An evacuated alumina tube needs a gas-tight metal closure between its end and a copper conductor. The tube's ground end face is the datum; it is flat from 61 to 68 mm across. The conductor is 22 mm across, with a 30 mm shoulder facing the tube, 1.2 mm outside the datum, and its terminal face 6.2 mm outside; each joint takes 0.1 mm of braze foil. A flat mounting bar lies on that terminal face and must touch nothing else. Inside, a brace is brazed flat against the closure at the datum, between 42 and 49 mm across. All joints are made at 810 °C, and alumina shrinks far less than metals do. One atmosphere acts on the outside, at up to 24 kV. Yearly need: 30,000.

The seam must survive cooling. Stainless 304L shrinks about 10 millionths per kelvin more than alumina, which is 0.5 mm across this diameter. A thick edge could crack the ceramic, so I use 1 mm sheet standing on edge, 65 mm outside, where the skirt can bend and yield. It lands within the flat ring of the end face.

From the skirt the sheet turns over in a round rim 5 mm wide, which leaves no sharp live edge outside. It then drops 4 mm to a sunken floor. The floor's inner face lies level with the skirt's edge, flat for the brace, and its outer face meets the conductor's shoulder. At 5 mm high the rim stays 1.1 mm clear of the mounting bar.

The hole is 22.2 mm, 0.1 mm clear all round for the braze. The shape has no undercut, so it is blanked, drawn, reverse drawn and pierced.

CAD program (build123d, mm):

```python
"""Fixed cap."""

from build123d import *

CAP_D, CAP_H, CAP_RIM = 65, 5, 5
CAP_T, CAP_SINK = 1, 4  # sheet, and depth of the floor under the rim
STEM_D = 22
BRAZE_PLAY = 0.1
STEM_HOLE = STEM_D + 2 * BRAZE_PLAY


def drawn(line, thickness):
    """A round sheet-metal shell about its mid-sheet line (radius, height)."""
    with BuildPart() as shell:
        with BuildSketch(Plane.XZ):
            trace(line, thickness)
        revolve()
    return shell.part


def cap_shell():
    """The cap before piercing: sealing edge on z = 0, round rim, sunken floor."""
    skirt, bend = (CAP_D - CAP_T) / 2, (CAP_RIM - CAP_T) / 2
    shoulder, floor = CAP_H - CAP_RIM / 2, CAP_H - CAP_SINK - CAP_T / 2
    with BuildLine() as middle:
        wall = Line((skirt, 0), (skirt, shoulder))
        rim = JernArc(wall @ 1, wall % 1, bend, 180)
        dish = JernArc(rim @ 1, rim % 1, shoulder - floor, -90)
        Line(dish @ 1, (0, floor))
    return drawn(middle.line, CAP_T)


with BuildPart() as cap:
    add(cap_shell())
    Hole(STEM_HOLE / 2)

result = cap.part
```
